A robot's camera mirror hangs from a horizontal arm on top of a mast. Two of these parts, one on each side, make the joint between the tubes. Datum: where the tubes' centre lines cross, x forward, z up.

- Both tubes: 19 mm square aluminium, 1.5 mm wall. The mast leans 9.5° forward and ends under the arm. The arm runs from the mast's rear face to x = 100.
- An M8 stud hangs from the arm at x = 48, with a 13 mm square nut inside the arm. A spanner must reach its nuts, from z = −33 downwards.
- Another part clamps round the mast and both of these parts from z = −32 to −61. Nothing may stand proud there.
- Load: 0.4 kg of mirror and stud, centred at x = 75, z = −80, at 5 g in any direction: 20 N.
- The mirror must not shake in the picture.
- Ten a year.

The mirror is 110 mm from the joint, so 20 N turns it with up to 2.2 N m, about 2.5 with the mirror's own weight. Welding thin tube would soften and warp it, so I rivet a flat plate to each side. The pair also resists twist, since the plates stand 19 mm apart.

Each is laser-cut from 1.5 mm 5052 sheet, with no bend, so one shape serves left and right. It covers the mast from 81 mm below the joint and the arm to 90 mm ahead of it. A 28 mm radius in the inner corner avoids a notch there. The lower edge then rises towards the tip and leaves the stud's nuts open to a spanner.

Two rivets hold the mast, at z = −69 and −21, above and below the clamped part. At 49 mm apart they carry about 30 N each when the load lies in the plates' plane. A sideways load is worse: 20 N, 87 mm from the mast's axis, twists the joint with 1.7 N m, which is 92 N on each plate at 19 mm apart. It comes in at the arm's height, so the upper rivet takes up to about 130 N. A 3.2 mm aluminium rivet holds some 500 N in shear. Three hold the arm, at x = 4, 26 and 78, clear of the square nut inside.

The model, in build123d:

```python
"""Mast gusset, drawn flat: x forward, y up (the brief's z), thickness along z. The tubes' centre lines cross at x = 82.3, y = 551.5."""

import math
from build123d import *

SHEET = 1.52  # thickness
RIVET_HOLE = 3.3
ROOF = 215
LEAN = 9.5
LEAN_SIN, LEAN_COS, LEAN_TAN = (f(math.radians(LEAN)) for f in (math.sin, math.cos, math.tan))
MAST = 19.05
MAST_X = 26
ARM_TOP = 561
GUSSET_FOOT, GUSSET_TIP, GUSSET_KNEE, GUSSET_R = 470, (172, 541), 522, 28
GUSSET_MAST_RIVETS, GUSSET_ARM_RIVETS = (482, 530), (86, 108, 160)


def mast_x(z, face=0):
    """x of the mast's middle, front (1) or rear (-1) face at height z, the drawing's y."""
    return MAST_X + (z - ROOF) * LEAN_TAN + face * MAST / 2 / LEAN_COS


GUSSET_POINTS = [*[(mast_x(z), z) for z in GUSSET_MAST_RIVETS], *[(x, ARM_TOP - MAST / 2) for x in GUSSET_ARM_RIVETS]]


def outline(*corners):
    """A face through corners (x, y) or (x, y, radius)."""
    with BuildSketch() as face:
        with BuildLine():
            Polyline(*[corner[:2] for corner in corners], close=True)
        make_face()
        for x, y, radius in (corner for corner in corners if len(corner) > 2):
            fillet(face.vertices().sort_by_distance((x, y, 0))[0], radius)
    return face.sketch


tip_x, tip_z = GUSSET_TIP
with BuildPart() as gusset:
    with BuildSketch():
        add(outline((mast_x(GUSSET_FOOT, -1), GUSSET_FOOT, 2), (mast_x(GUSSET_FOOT, 1), GUSSET_FOOT, 2), (mast_x(GUSSET_KNEE, 1) + 6, GUSSET_KNEE, GUSSET_R),
                    (tip_x, tip_z, 2), (tip_x, ARM_TOP, 1), (mast_x(ARM_TOP, -1), ARM_TOP, 1)))
        with Locations(*GUSSET_POINTS):
            Circle(RIVET_HOLE / 2, mode=Mode.SUBTRACT)
    extrude(amount=SHEET)

result = gusset.part
```
